The drone's camera hangs on a removable plate under the belly, and that plate needs firm threads to screw into. The hull there is 1.5 mm plastic, and the floor above it 3 mm plywood, with 6 mm between them. Both have an opening 116 mm square with 5 mm corners, whose centre is my datum. The camera passes through it, so leave it clear.

Four M4 x 12 screws come up from below at x = ±45, y = ±64.5, through the plate and the hull. A bulkhead stands 72 mm behind the centre, and the floor is 132 mm wide. The load is 3 kg at 4 g, 120 N, downward, with a factor of 1.5. Crews undo these screws often, and the edges of both openings could use some stiffening. We build 150 aircraft a year.

The four threads have to last and must not pull through thin plastic. One ring round the opening joins them and stiffens both edges at once, where four loose blocks would each have to be placed for bonding.

I laser-cut it from 6 mm 6061-T6, so that it fills the gap and is glued to hull and floor on its full faces. The four holes are 4.2 mm, and tapped through the whole 6 mm for M4 stainless wire thread inserts 4 mm long. With the factor each screw carries 180 / 4 = 45 N, so wear from repeated use matters here and strength doesn't. Steel screws that are undone often wear out bare aluminium threads, and a glued-in ring can't be changed, so the screws run in the inserts. These are set from the lower face, and their tangs broken off, before the ring is glued in.

The ring is 125 x 142 mm outside. At the front and rear it is 13 mm wide, which puts each screw in the middle with about 4 mm of metal on both sides of its insert, whose thread in the ring is 4.9 mm across. Along the sides there are no screws, and 4.5 mm is enough to tie the ends together. The rear edge lies at 71 mm, just clear of the bulkhead.

CAD program (CadQuery, mm):

```python
"""Pallet frame. Bonded between hull and floor round the opening in the belly."""

import cadquery as cq

HARD_POINT = (80, 26, 6)
PAYLOAD_HOLE = 116
PALLET_FRAME = (125, 142)
PALLET_CORNER = 13
PALLET_SCREWS = (90, 129)

size = PALLET_FRAME
thickness = HARD_POINT[2]
screw = 4.2  # to be tapped for M4 wire thread inserts


def payload_hole():
    return (
        cq.Workplane("XY")
        .rect(PAYLOAD_HOLE, PAYLOAD_HOLE)
        .extrude(thickness / 2, both=True)
        .edges("|Z")
        .fillet(5)
    )


band = (
    cq.Workplane("XY")
    .box(*size, thickness)
    .edges("|Z")
    .fillet(PALLET_CORNER)
    .cut(payload_hole())
)
screws = (
    cq.Workplane("XY")
    .rarray(*PALLET_SCREWS, 2, 2)
    .circle(screw / 2)
    .extrude(thickness, both=True)
)

result = band.cut(screws)
```
